- Holds a 3D camera out behind a truck's roof plate, looking 40° down over the rider's platform.
- Datum: the roof's rear edge and top face.
- Roof: two M4 threads 47 mm in from the edge, 22 mm either side of centre. A cable hole of 10 mm lies 77 mm in, on the centreline, and stays open. A lip hangs 18 mm down at the edge.
- A cover stands on the roof near that edge; its opening is 90 mm wide.
- Camera: 94 mm wide, 130 g. Each side has two M4 threads: 65.3 mm out and 28.3 down, and 51.5 out and 16.7 down.
- The aim must hold while driving.
- The rider stands facing it, on a mat 1793 mm below the roof's top.
- One per truck, 300 a year.

The camera is held by its two ends, so a channel that straddles it suits: one blank of 2 mm S355, laser-cut, with two legs bent down. The legs stand 94.5 mm apart inside. At 94 mm they would leave the 94 mm camera no play, and paint takes about 0.2 mm more. The other 0.3 mm is for the bends' tolerance, and the screws draw the legs in. Their outer bend radius is 4 mm.

A tongue 76 mm wide runs back onto the roof. It passes the cover's 90 mm opening with 7 mm a side and ends 59 mm in, clear of the cable hole.

The legs start 9 mm outside the edge, so they miss the roof's lip, and end 81 mm out. They reach 35 mm below the roof's top, which leaves about 4.5 mm of steel under the lower holes. Two 4.5 mm holes in each leg fix the 40° by position, so nobody has to aim the camera at assembly.

The legs end 1758 mm above the mat, where a tall rider's forehead can strike their lower outer corners. Square corners of 2 mm steel would cut it, so these are rounded by 10 mm, and the legs' edges are deburred.

The camera's weight bends the tongue at the roof's edge with 1.3 N × 58 mm, and the bracket's own overhang with 1.8 N × 45 mm. Together that is only 156 N mm, or 3.1 MPa.

The part in build123d (millimetres):

```python
"""Camera bracket. z = 0 is the roof's top face, and the roof's rear edge lies at x = -567; the camera looks toward -x. ROOF_Z and CAMERA_Z are heights above the floor."""

import math
from build123d import *

ROOF_Z = 1946
CAMERA_X, CAMERA_Z, CAMERA_TILT, CAMERA_W, BRACKET_T, CAMERA_SCREWS = -620, 1928, 40, 94, 2, [(-520, -22), (-520, 22)]
Z = Vector(0, 0, 1)
CUT = Mode.SUBTRACT


def path(corners, closed=True):
    """Straight lines through corners (x, y) or (x, y, radius)."""
    points, edges, ends = [Vector(c[0], c[1]) for c in corners], [], []
    for k, (c, p) in enumerate(zip(corners, points)):
        if len(c) < 3:
            ends.append((p, None, p))
            continue
        a, b = (points[k - 1] - p).normalized(), (points[(k + 1) % len(points)] - p).normalized()
        half = math.acos(a.dot(b)) / 2
        back = c[2] / math.tan(half)
        ends.append((p + a * back, p + (a + b).normalized() * (c[2] / math.sin(half) - c[2]), p + b * back))
    for k, (start, middle, end) in enumerate(ends):
        if middle is not None:
            edges.append(Edge.make_three_point_arc(start, middle, end))
        if (closed or k + 1 < len(ends)) and (ends[(k + 1) % len(ends)][0] - end).length > 1e-6:
            edges.append(Edge.make_line(end, ends[(k + 1) % len(ends)][0]))
    return Wire(edges)


def outline(*corners, mode=Mode.ADD):
    add(Face(path(corners)), mode=mode)


def oblong(x0, x1, y0, y1, r=0):
    return [(x, y, r) if r else (x, y) for x, y in ((x0, y0), (x1, y0), (x1, y1), (x0, y1))]


def slab(x0, x1, y0, y1, z0, z1, r=0, mode=Mode.ADD):
    """A block, its upright edges rounded by r."""
    add(Solid.extrude(Pos(0, 0, z0) * Face(path(oblong(x0, x1, y0, y1, r))), Z * (z1 - z0)), mode=mode)


def barrel(d, a, b, mode=Mode.ADD):
    way = Vector(b) - Vector(a)
    add(Solid.make_cylinder(d / 2, way.length, Plane(a, z_dir=way)), mode=mode)


def bore(d, a, b):
    barrel(d, a, b, CUT)


def bores(d, spots, z0, z1):
    for x, y in spots:
        bore(d, (x, y, z0), (x, y, z1))


def u_band(end, back, half, r, t):
    """A strip bent to a U in plan; r is its outer radius."""
    return [(end, half), (back, half, r), (back, -half, r), (end, -half), (end, t - half), (back + t, t - half, r - t), (back + t, half - t, r - t), (end, half - t)]


CAMERA = Pos(CAMERA_X, 0, CAMERA_Z) * Rot(0, -CAMERA_TILT, 0)


def camera_screws():
    return [(round((CAMERA * Pos(u, 0, 0)).position.X, 2), round((CAMERA * Pos(u, 0, 0)).position.Z, 2)) for u in (-16, 2)]


t, w = BRACKET_T, CAMERA_W / 2 + 0.25  # the legs stand 0.5 wider than the camera, for paint and bending
with BuildPart() as bracket:
    with BuildSketch(Plane.YZ.offset(-648)):
        outline(*((y, t - x, *r) for x, y, *r in u_band(37, 0, w + t, 2 * t, t)))
    extrude(amount=72)
    fillet([e for e in bracket.edges() if e.center().X < -647 and e.center().Z < -34], 10)  # a rider's forehead can strike these corners; the legs' edges are deburred too
    slab(-580, -508, -38, 38, 0, t)
    bores(4.5, CAMERA_SCREWS, 0, t)
    for x, z in camera_screws():
        bore(4.5, (x, -w - t, z - ROOF_Z), (x, w + t, z - ROOF_Z))

result = bracket.part
```
